One gear, three places: two drive a pool robot's wheels from motor shafts, the third takes power from a wheel to the brush. Please make a single part serve all.

Distances run along the gear's axis from the robot's middle.

- Ring gear: 48 internal teeth, module 2, 20°, profile shift 0.3, starting at 138.5; axes 36 mm apart. Teeth reach in to radius 47.1, roots lie at 50.9.
- Chassis bush: bore 14.4 mm at 128.5, widening evenly to 14.54 mm at 135.7.
- Motor shaft: 8 mm with a flat 3 mm from centre, from 114.7 to 130, tapped M4.
- Brush: D-shaped socket for a 14 mm hub with a flat 5.6 mm from centre, from 114.5 to 128; inside it stands a peg shaped like the shaft, taking a 2.9 mm screw with a 7 mm washer.

Peak torque 1.6 N m at 120 rpm, running wet with sand. Nothing beyond 151. Ninety thousand a year.

The 36 mm centres and 48-tooth ring leave 12 teeth. Peak tooth load is 1.6 N m / 12 mm = 133 N over 11.8 mm of shared face: 133 / (11.8 × 2 × 0.25) = 23 MPa. Acetal carries that, runs wet without grease, and moulds with finished teeth.

To serve both uses, the hub has a flat inside and outside. The bore's flat takes torque from a motor shaft; the outer flat, 5.5 to 5.6 mm from centre, gives it to the brush's socket. The round part of the hub runs in the chassis bush with about 0.18 mm of radial clearance.

Sand needs room in the mesh too, so each flank has about 0.34 mm of clearance. The tips, at 14.3 mm radius, stay 0.6 mm off the ring's roots.

The teeth run from 136.3 to 150.3, just outside the bush. The screw's seat is sunk to 133, leaving a 3 mm floor that either screw clamps. Hub and teeth taper slightly from the parting at the teeth's inner end.

The part in CadQuery (millimetres):

```python
"""Pinion. z from the robot's middle."""

import math
import cadquery as cq

MODULE = 2
CLEAR = 4.3
PINION_TEETH = 12
SHIFT = 0.3
SHAFT_D, SHAFT_FLAT, SHAFT_END = 8, 3, 130
JOURNAL_D, JOURNAL_FLAT, JOURNAL_START, PINION_START, PINION_END = 14, 5.6, 115, 136.3, 150.3
BRUSH_HALF = 128


def tan(degrees):
    return math.tan(math.radians(degrees))


def polar(radius, degrees):
    return radius * math.cos(math.radians(degrees)), radius * math.sin(math.radians(degrees))


def dee(plane, d, flat):
    """A circle with a flat toward +u."""
    v = math.sqrt(d * d / 4 - flat * flat)
    return plane.moveTo(flat, v).threePointArc((-d / 2, 0), (flat, -v)).close()


def gear_outline(plane, teeth, root, tip, thinner):
    """Involute teeth of 20 degrees, the first on +u; each flank lies back by thinner."""
    pitch = MODULE * teeth / 2
    base = pitch * math.cos(math.radians(20))

    def involute(r):
        a = math.acos(min(base / r, 1))
        return math.tan(a) - a

    def half(r):
        return math.degrees((math.pi * MODULE / 4 + SHIFT * MODULE * tan(20) - thinner) / pitch + involute(pitch) - involute(r))

    radii = (root, (root + tip) / 2 + 0.3, tip)
    for k in range(teeth):
        a = k * 360 / teeth
        rise, drop = [polar(r, a - half(r)) for r in radii], [polar(r, a + half(r)) for r in radii[::-1]]
        plane = plane.lineTo(*rise[0]) if k else plane.moveTo(*rise[0])
        plane = plane.threePointArc(rise[1], rise[2]).lineTo(*drop[0]).threePointArc(drop[1], drop[2])
    return plane.close()


def turned(*corners):
    """Revolves a section of (radius, z) about z."""
    return cq.Workplane("XZ").polyline(corners).close().revolve(360, (0, 0, 0), (0, 1, 0))


def journal_bores(body):
    """The hub's flat, its bore and the screw's seat."""
    flat = [(JOURNAL_FLAT - 0.1 + (z - JOURNAL_START) * tan(0.55), z) for z in (JOURNAL_START - 1, BRUSH_HALF + 0.3)]
    side = (
        cq.Workplane("XZ")
        .polyline([*flat, (JOURNAL_D, BRUSH_HALF + 0.3), (JOURNAL_D, JOURNAL_START - 1)])
        .close()
        .extrude(JOURNAL_D / 2, both=True)
    )
    bore = dee(cq.Workplane("XY", origin=(0, 0, JOURNAL_START)), SHAFT_D + 0.3, SHAFT_FLAT + 0.15).extrude(SHAFT_END - JOURNAL_START, taper=0.52)
    seat = turned((0, SHAFT_END), (CLEAR / 2, SHAFT_END), (CLEAR / 2, SHAFT_END + 3), (4.4, SHAFT_END + 3), (4.5, 139), (6.6, 139), (6.8, PINION_END), (0, PINION_END))
    return body.cut(side).cut(bore).cut(seat)


journal = turned((0, JOURNAL_START), (JOURNAL_D / 2 - 0.6, JOURNAL_START), (JOURNAL_D / 2 - 0.1, JOURNAL_START + 0.5), (JOURNAL_D / 2 + 0.1, PINION_START), (0, PINION_START))

gear = gear_outline(cq.Workplane("XY", origin=(0, 0, PINION_START)), PINION_TEETH, 10.1, 14.3, 0.1)
gear = gear_outline(gear.workplane(offset=PINION_END - PINION_START), PINION_TEETH, 9.96, 14.16, 0.25).loft(ruled=True)

result = journal_bores(journal.union(gear))
```
